This part carries a quadcopter's battery behind the hub. Measure back from the hub's centre, and sideways from the midline.

It bolts under two 6 mm square rails, 20.5 mm to either side, through M3 holes 86 and 152 mm back. The rails run through rubber grommets whose 12 mm flanges end 52.5 mm back. Your front edge must press on them by 0.3 mm, which stops the rails from sliding. Rubber caps on the rails begin 160.5 mm back.

The pack weighs 0.4 kg, is 50 mm wide, and hangs underneath in a 20 mm strap, centred about 105 mm back. It lies against two foam strips, 50 x 12 mm, glued across at 64 and 134 mm. A hard landing triples its weight.

Make it light; 2,000 a year.

A flat plate does the whole job: 2 mm 6061-T6, laser-cut and anodised. It runs from 52.2 mm, where it presses the grommets by the 0.3 mm asked, to 159 mm, just short of the caps.

The strap passes through two slots, 22 x 3 mm, set 29 mm from the midline. Their inner edges are 55 mm apart, so the strap comes down close beside the 50 mm pack. The plate is therefore 72 mm wide at the slots, and narrows to 50 mm at the rear, where it only has to reach the last rail bolts.

Between the slots the strap crosses over the rails, which lie on the plate. In a hard landing it therefore hangs about 6 N on each rail, and the slots only guide it: it pulls their inner edges inward, in the plane of the sheet, and hardly bends the plate. Weight can come out, so a 26 x 50 mm window lies between the rails and between the foam strips. Four more M3 holes are drilled and countersunk from above.

The part in build123d (millimetres):

```python
"""Battery plate."""

from build123d import *

M3_CLEAR = 3.4
SHEET = 2
HUB_SHEET = 1.5  # the sheet that holds the grommets
RAIL_X = 20.5
BATTERY_BOLTS = (86, 152)
HANGER_Y = 47
GROMMET_FLANGE_T = 4
GROMMET_FACE = HANGER_Y + HUB_SHEET + GROMMET_FLANGE_T
PLATE_END = GROMMET_FACE - 0.3  # the front edge presses on the grommets' flanges, so that the rails can't slide
BATTERY_SIDE = [(25, 159), (25, 143), (36, 139), (36, PLATE_END)]
STRAP_X, STRAP_Y, STRAP_SLOT = 29, 105, (22, 3)
BATTERY_HOLES = [(x, y) for x in (-STRAP_X, STRAP_X) for y in (72, 128)]
BATTERY_SINK_D = 6
BATTERY_WINDOW_Y, BATTERY_WINDOW = 95, (26, 50)


def both_sides(side):
    """A symmetric outline from its +X half."""
    return [*side, *[(-x, y) for x, y in reversed(side)]]


def rounded_polygon(points, radius):
    with BuildSketch() as outline:
        with BuildLine():
            Polyline(*points, close=True)
        make_face()
        fillet(outline.vertices(), radius)
    return outline.sketch


BATTERY_PLATE_HOLES = [(x, y) for y in BATTERY_BOLTS for x in (-RAIL_X, RAIL_X)]

outline = rounded_polygon(both_sides(BATTERY_SIDE), 3)
with BuildPart() as plate:
    with BuildSketch():
        add(outline)
        with Locations((0, BATTERY_WINDOW_Y)):
            RectangleRounded(*BATTERY_WINDOW, 4, mode=Mode.SUBTRACT)
        with Locations((-STRAP_X, STRAP_Y), (STRAP_X, STRAP_Y)):
            SlotOverall(*STRAP_SLOT, rotation=90, mode=Mode.SUBTRACT)
        with Locations(*BATTERY_PLATE_HOLES):
            Circle(M3_CLEAR / 2, mode=Mode.SUBTRACT)
    extrude(amount=SHEET)
    with Locations(*[(x, y, SHEET) for x, y in BATTERY_HOLES]):
        CounterSinkHole(M3_CLEAR / 2, BATTERY_SINK_D / 2, counter_sink_angle=90)

result = plate.part
```
